A tabletop video-call robot of 1.35 kg stands on this part, which also makes it lean back 5 degrees. Measure in the leaning body: x sideways, y to the back, z up from the table under x = y = 0.

- Body floor to sit against: z = 17 at y = 0, rising 0.75 degrees to front and back.
- Steel chassis above it: underside at z = 19.6, tapped M3 at x = ±38, y = -13 and 21. The floor is open there, from y = -18.4 to 26.4 and at least 43.4 mm each way in x, with corners rounded to 5.4 mm. Screws M3 x 6, heads 5.6 mm.
- Steel ballast to carry: 144 x 60 x 3 mm with its corners cut off by 30 x 17 mm, centred on y = 4, underside at z = 11. It has 11 mm holes at the four chassis points and 3.4 mm holes at x = ±20, y = 4, for thread-forming screws 2.9 x 9.5 mm.
- Six self-adhesive rubber feet, 10 x 2 mm, spanning at least 130 x 50 mm.
- Footprint within 190 x 90 mm.
- 10,000 a year, indoors.

The base is a shallow open tray that widens upward, so it moulds in ABS with a plain two-part tool and 2.2 mm walls. Its sole is cut 5 degrees off square to the body's axis, which gives the lean.

Four bosses, 10.2 mm across at the tip, pass through the body's floor to the chassis. Their 6.6 mm wells open downward for the screw heads and leave 2 mm of plastic under the chassis. The bosses stop 0.2 mm short, so the screws clamp the body's floor between rim and chassis instead of bottoming out.

The same bosses locate the ballast in its 11 mm holes. Four ribs at x = ±20 and ±58 carry it at z = 11, and two screw bosses at x = ±20 hold it down. The feet sit in shallow 10.3 mm recesses at the sole's rim, out to x = ±69. They span 146 x 60 mm, while the outline stays at about 165 x 77 mm.

The part in build123d (millimetres):

```python
"""Base."""

import functools
import math
from bisect import bisect
from itertools import accumulate
from build123d import *

LEAN = 5  # the body leans back on its wedge of a base
WALL = 2.2
DRAFT, LEAST_DRAFT = 1, 0.75  # ribs and bosses; flat seats and pilot holes
RIB = 1.2  # at the tip
PLAY = 0.15  # round a located moulding
NIP = 0.2  # by which a boss falls short, so that its screw clamps the wall beside it
SCREW_L = 9.5
SCREW_PILOT = 2.3
SCREW_BOSS = 5.8
M3_HOLE = 3.4
TORSO_BOTTOM = 17
FRONT_FULL = 2.4  # exponent of the base's sections, front and rear: 2 is an ellipse
SEAM_DRAFT = 1.5
WELL_D = 6.6
WELL_WALL = 1.8
SPEAKER_D = 40
SPEAKER_RIM = 2.6
SPEAKER_RIM_H = 0.7
SPEAKER_TRAY = 3
SPEAKER_CUP = 17
BASE_ROWS = [(-6, 75, 27, 39), (19, 83, 36, 41.5)]  # height, half width, depth ahead, depth behind
BASE_LIFT, BASE_EDGE = 1.5, 3
BASE_SCREWS = [(x, y) for x in (-38, 38) for y in (-13, 21)]
BASE_BOSS = WELL_D + 2 * WELL_WALL
FOOT_D, FOOT_H = 10, 2
FEET = [(way * x, y) for way in (-1, 1) for x, y in ((20, -20.3), (69, 2), (20, 31.3))]  # at the rim of the base's sole
BALLAST_T = 3
BALLAST_AT = 4
BALLAST_Z = 11
BALLAST_SCREW_X = 20
BASE_RIBS_X = (-58, -BALLAST_SCREW_X, BALLAST_SCREW_X, 58)
CHASSIS_Y = 33
CHASSIS_Z = TORSO_BOTTOM + WALL + CHASSIS_Y * math.tan(math.radians(LEAST_DRAFT))
DOWN = (Align.CENTER, Align.CENTER, Align.MAX)
FAR = 300  # past every piece


def tan(degrees):
    return math.tan(math.radians(degrees))


def both(points):
    """The points and their images on the other side of x = 0."""
    return [(way * x, *rest) for x, *rest in points for way in (-1, 1)]


BODY = Rot(-LEAN, 0, 0)
TABLE = BODY.inverse()  # the table, as the body sees it


class Post(BasePartObject):
    """A drafted boss or pin. Its tip, d across, lies at z = 0, and it grows toward -z."""

    def __init__(self, d, length, draft=DRAFT, mode=Mode.ADD):
        cone = Solid.make_cone(d / 2, d / 2 + length * tan(draft), length, Plane((0, 0, 0), x_dir=(1, 1, 0), z_dir=(0, 0, -1)))
        super().__init__(cone, mode=mode)


class Pilot(Post):
    """A cored hole for a thread-forming screw. Its mouth lies at z = 0, and it narrows toward -z."""

    def __init__(self, d, depth):
        super().__init__(d, depth, -LEAST_DRAFT, Mode.SUBTRACT)


class Rib(BasePartObject):
    """A drafted rib. Its tip, w by h, lies at z = 0, and it grows toward -z."""

    def __init__(self, w, h, length, draft=DRAFT, mode=Mode.ADD):
        grow = length * tan(draft)
        wedge = Solid.make_wedge(w, length, h, -grow, -grow, w + grow, h + grow, Plane((-w / 2, -h / 2, 0), x_dir=(1, 0, 0), z_dir=(0, 1, 0)))
        super().__init__(wedge, mode=mode)


def turned(points):
    """The solid of revolution about z with this outline of (radius, z)."""
    with BuildPart() as body:
        with BuildSketch(Plane.XZ):
            Polygon(*points, align=None)
        revolve(axis=Axis.Z)
    return body.part


def arch(z, half, y0, y1, full):
    """Half a section at height z, from the line y = y0 out to y1; at y0 its sides lean inward by SEAM_DRAFT."""
    lean, turns = tan(SEAM_DRAFT) * abs(y1 - y0), [k * math.pi / 400 for k in range(401)]
    rise = [math.sin(t) ** (2 / full) if 0 < k < 400 else 0 for k, t in enumerate(turns)]
    fine = [Vector((half - lean * r) * math.copysign(abs(math.cos(t)) ** (2 / full), math.cos(t)), y0 + (y1 - y0) * r, z) for t, r in zip(turns, rise)]
    run = [0, *accumulate((b - a).length for a, b in zip(fine, fine[1:]))]
    spots = [(bisect(run, s := run[-1] * k / 12) - 1, s) for k in range(1, 12)]
    points = [fine[0], *(fine[i] + (fine[i + 1] - fine[i]) * ((s - run[i]) / (run[i + 1] - run[i])) for i, s in spots), fine[-1]]
    ways = [Vector(-lean, way * (y1 - y0), 0).normalized() * (run[-1] / 12) for way in (1, -1)]
    return Edge.make_spline(points, ways, parameters=list(range(13)), scale=False)


@functools.cache
def wedge(inset=0):
    """The base's outer form, or with an inset the room in it."""
    sections = [Wire([arch(z, half - inset, 0, inset - front, FRONT_FULL), arch(z, half - inset, 0, rear - inset, FRONT_FULL)]) for z, half, front, rear in BASE_ROWS]
    with BuildPart() as body:
        add(Solid.make_loft(sections, ruled=True))
        with Locations(TABLE * Pos(0, 0, BASE_LIFT + inset)):
            Box(FAR, FAR, FAR, align=DOWN, mode=Mode.SUBTRACT)
        fillet(body.faces().filter_by(GeomType.PLANE).sort_by(Axis.Z)[0].edges(), BASE_EDGE - inset)
    return body.part


@functools.cache
def under_torso():
    """All that lies above the body's floor, which rises from y = 0 both ways."""
    with BuildPart() as above:
        with BuildSketch(Plane.YZ):
            rise = FAR * tan(LEAST_DRAFT)
            Polygon((0, TORSO_BOTTOM), (FAR, TORSO_BOTTOM + rise), (FAR, FAR), (-FAR, FAR), (-FAR, TORSO_BOTTOM + rise), align=None)
        extrude(amount=FAR, both=True)
    return above.part


def foot_place(x, y):
    """On the base's sole, square to the table."""
    return Location((x, y, FOOT_H / math.cos(math.radians(LEAN)) + y * tan(LEAN)), (LEAN, 0, 0))


def make_speaker_cone():
    a, g, low = SPEAKER_D / 2 - SPEAKER_RIM, -SPEAKER_RIM_H, 0.6 - SPEAKER_TRAY
    line = [(a, g), (a - 1.5, g), (a - 2.5, g + 0.3), (a - 3.6, g), (0.36 * SPEAKER_CUP, low), (0.2 * SPEAKER_CUP, low + 1.1), (0, low + 1.5)]
    with BuildPart() as cone:
        add(turned(line + [(r, z + 0.25) for r, z in line[::-1]]))
    return cone.part


cone = make_speaker_cone()  # a loudspeaker's cone, no part of the base

screws = both([(BALLAST_SCREW_X, BALLAST_AT, BALLAST_Z)])
with BuildPart() as fittings:
    with Locations(*[(x, y, CHASSIS_Z - NIP) for x, y in BASE_SCREWS]):
        Post(BASE_BOSS, 30)
    with Locations(*screws):
        Post(SCREW_BOSS, 30)
    with Locations(TABLE * Pos(0, 0, BASE_LIFT + WALL / 2)):
        Box(FAR, FAR, FAR, align=DOWN, mode=Mode.SUBTRACT)
with BuildPart() as ribs:  # they carry the ballast
    with Locations(*[(x, 0, BALLAST_Z) for x in BASE_RIBS_X]):
        Rib(RIB, 100, 20)
    add(wedge(WALL / 2), mode=Mode.INTERSECT)
with BuildPart() as base:
    add(wedge())
    add(wedge(WALL), mode=Mode.SUBTRACT)
    add(under_torso(), mode=Mode.SUBTRACT)
    add(fittings.part)
    add(ribs.part)
    with Locations(*[(x, y, CHASSIS_Z - WALL) for x, y in BASE_SCREWS]):
        Post(WELL_D, 30, mode=Mode.SUBTRACT)
        Hole(M3_HOLE / 2, 2 * WALL)
    with Locations(*screws):
        Pilot(SCREW_PILOT, SCREW_L - BALLAST_T + 0.6)
    with Locations(*[foot_place(x, y) for x, y in FEET]):
        Post(FOOT_D + 2 * PLAY, 2, 15, mode=Mode.SUBTRACT)

result = base.part
```
